A label applicator picks up sticky labels by vacuum and presses them onto wooden sheets. This part is the face that touches the label's printed side.
- It covers the underside of a 40 x 90 mm pad. Origin at the middle, y along the pad.
- The pad has four open vacuum channels, 3 mm wide, at x = ±5 and ±15, running from y = -25.5 to 25.5, and one more that joins them at y = 0.
- Four screws at (±13, ±37.5), with 9 mm heads, go into the pad from below and must stay reachable.
- Labels are 40 x 60 mm, centred. They slide onto the face from the printer.
- Vacuum is 0.6 bar; the pressing force is 80 N.
- 150 a year, and replaceable.

A label must slide on easily, stay flat and let go cleanly. So the face is smooth and non-stick, and the suction is spread over many small holes.

There are 20 holes of 1 mm, five along each channel at 12 mm spacing. They end about 5 mm inside the label's edges, so a label that lies slightly off still covers them all. Their area is 15.7 mm², and 0.6 bar holds with 0.9 N, far more than a paper label weighs.

The sheet is 1 mm 5052 aluminium: stiff enough to bridge 3 mm channels under 80 N. Laser cutting makes the outline and all holes in one go. The front then gets a non-stick coat, while the back is masked, because it is glued to the pad.

Four 10 mm holes let the screw heads through. They start at y = 32.5, beyond the label's end at 30.

CAD program (build123d, mm):

```python
"""Pad facing. Thin aluminium with a non-stick face, on which the label slides into place."""

from build123d import *

PAD = (40, 90, 17)
FACING_T = 1
PAD_GROOVE_X = (-15, -5, 5, 15)
PAD_HOLE_D = 1
PAD_HOLE_Y = (-24, -12, 0, 12, 24)
PAD_SCREWS = (26, 75)
PAD_RECESS = (10, 9)
UP = (0, 0, 1)
SIDES = (-1, 1)


def facing(point, z=UP, x=None):
    """A place whose z axis points along z."""
    return Location(Plane(origin=point, z_dir=z, x_dir=x))


def grid(w, h, z=0, at=(0, 0)):
    """The four corners of a hole pattern."""
    return [(at[0] + i * w / 2, at[1] + j * h / 2, z) for i in SIDES for j in SIDES]


LOW = (Align.CENTER, Align.CENTER, Align.MIN)
CUT = Mode.SUBTRACT


def peg(points, d, length, along=UP, mode=Mode.ADD):
    """Cylinders that start at these points."""
    with Locations(*[facing(point, along) for point in points]):
        Cylinder(d / 2, length, align=LOW, mode=mode)


def slab(w, h, t, radius=0, at=(0, 0), z=0):
    """A rectangular plate with rounded corners."""
    with BuildSketch(Plane.XY.offset(z)) as outline, Locations(at):
        RectangleRounded(w, h, radius) if radius else Rectangle(w, h)
    extrude(outline.sketch, amount=t)


with BuildPart() as layer:
    slab(*PAD[:2], FACING_T, 4)
    peg([(x, y, 0) for x in PAD_GROOVE_X for y in PAD_HOLE_Y], PAD_HOLE_D, FACING_T, mode=CUT)
    peg(grid(*PAD_SCREWS), PAD_RECESS[0], FACING_T, mode=CUT)

result = layer.part
```
